Two parallel steel pins, 1.5 mm thick and 4.8 mm apart, join a toy's body to a flap that folds through 180°, and a link must connect them; 400,000 are needed a year. Each pin allows 90° and must stop at both ends. Both pins lie 1.7 below the outer face, in windows 9 mm wide. On the body's side the skin's inner surface is 0.4 above the pin, and the window ends 1.7 from it; under the skin there is room to 2.45 from the pin. In the flap there is room to a radius of 3.2 about the pin, beside a bar whose top lies 1.7 behind the pin and whose edge is 0.7 from the pin's centre, toward the body. The joints must hold by friction, with about 20 N mm on the body's pin and 10 on the flap's once the link has relaxed, in spite of moulding errors of ±0.045 mm in the bore.

Acetal suits a joint that rubs on steel and has to spring: the wall over each bore is under 1 mm thick. The bores are 1.58, a slip fit, except for two opposite ribs 0.3 wide and 1.4 apart. The ribs bed in on the pin and push the wall outward, so an error of 0.045 changes the interference between 0.055 and 0.145 without jamming the joint. The same error would bring a plain bore of 1.54 down to 1.495, which is 0.005 under the pin and grips it all round. At 1.58 the smallest bore is 1.535 and still clears the pin by 0.035. The ribbed land is 3 long on the body's pin and 1.5 on the flap's, which gives the two-to-one drag. A new link drags twice as much, about 40 and 20 N mm, until the acetal has relaxed.

The block is moulded 8.7 wide, with 0.15 each side in its window, and has only 0.6° of draft so that it fills the window.

Its shape makes the stops. On the body's side a tongue reaches 2.3 past the pin and lies under the skin at 0°; at 90° the link's face meets the window's end. On the flap's side the underside rests on the bar at 0°, and the back of a 3.0 nose meets the bar's edge at 90°.

CAD program (CadQuery, mm):

```python
"""Fender link. The origin lies midway between the pins and Z runs along them; +X points into the flap and +Y to the outer face."""

import math

import cadquery as cq

HALF = 9
BORDER_RISE = 0.3
WALL = 1.3
PLAY = 0.15
FIELD_Z = HALF - BORDER_RISE
FLOOR_Z = FIELD_Z - WALL
EYE_BORE_D = 1.58  # a slip fit on the 1.5 pin, even when moulded 0.045 too small
PIN_WAY_D = 1.8
EYE_D, EYE_RIB_ANGLE, EYE_RAMP = 1.4, 25, 0.6  # between the ribs, their width, and the slope that leads the pin onto them
BODY_LAND, FLAP_LAND = 3, 1.5
PIN_Z = 7
LINK_PITCH = 4.8
FENDER_LINK_X = (10, 19)
LINK_FACE = FIELD_Z - PIN_Z  # the body's window ends as far from its pin, where the link's face meets it at a right angle
LINK_END, LINK_TONGUE = 1.6, 2.3  # at 0, a tongue on the link's end lies against the inside of the skin
LINK_NOSE = 3
LINK_NOSE_R = 1.9
NOSE_BACK, NOSE_HEEL_R = 0.7, 0.4  # the nose's back stops on the flap's bar
LINK_DRAFT = 0.6  # less draft, so that a link fills its window


def eye(x, land, end):
    """A friction eye with a lead-in at both ends and two opposite ribs, which hold the pin over the land's length."""
    r = EYE_BORE_D / 2
    bore = (
        cq.Workplane("XZ")
        .polyline([(0, -end), (r + PLAY, -end), (r, PLAY - end), (r, end - PLAY), (r + PLAY, end), (0, end)])
        .close()
        .revolve(360, (0, 0), (0, 1))
    )
    low, high = -land / 2, land / 2
    section = [(EYE_D / 2, low), (PIN_WAY_D / 2, low - EYE_RAMP), (PIN_WAY_D / 2, high + EYE_RAMP), (EYE_D / 2, high)]
    rib = cq.Workplane("XZ").polyline(section).close().revolve(EYE_RIB_ANGLE, (0, 0), (0, 1))
    for angle in (90, 270):
        bore = bore.cut(rib.rotate((0, 0, 0), (0, 0, 1), angle - EYE_RIB_ANGLE / 2))
    return bore.translate((x, 0, 0))


def end_x(y):
    """How far the link's round end reaches beyond the pin, at a distance y from the middle."""
    return math.sqrt(LINK_END**2 - (y - (LINK_FACE - LINK_END)) ** 2)


window = FENDER_LINK_X

half, pin_x = (window[1] - window[0]) / 2 - PLAY, LINK_PITCH / 2
tongue_x, tongue_y = -pin_x - LINK_TONGUE, FLOOR_Z - PIN_Z
nose_x = pin_x + LINK_NOSE

block = (
    cq.Workplane("XY")
    .workplane(offset=-half)
    .moveTo(tongue_x + LINK_FACE, -LINK_FACE)
    .lineTo(pin_x, -LINK_FACE)
    .tangentArcPoint((pin_x + end_x(NOSE_BACK), -NOSE_BACK), relative=False)
    # the nose
    .lineTo(nose_x - NOSE_HEEL_R, -NOSE_BACK)
    .tangentArcPoint((nose_x, NOSE_HEEL_R - NOSE_BACK), relative=False)
    .lineTo(nose_x, LINK_FACE - LINK_NOSE_R)
    .tangentArcPoint((nose_x - LINK_NOSE_R, LINK_FACE), relative=False)
    .lineTo(-pin_x, LINK_FACE)
    .tangentArcPoint((-pin_x - end_x(tongue_y), tongue_y), relative=False)
    # the tongue
    .lineTo(tongue_x, tongue_y)
    .lineTo(tongue_x, 0)
    .tangentArcPoint((tongue_x + LINK_FACE, -LINK_FACE), relative=False)
    .close()
    .extrude(2 * half, taper=LINK_DRAFT)
)
for x, land in ((-pin_x, BODY_LAND), (pin_x, FLAP_LAND)):
    block = block.cut(eye(x, land, half))

result = block
```
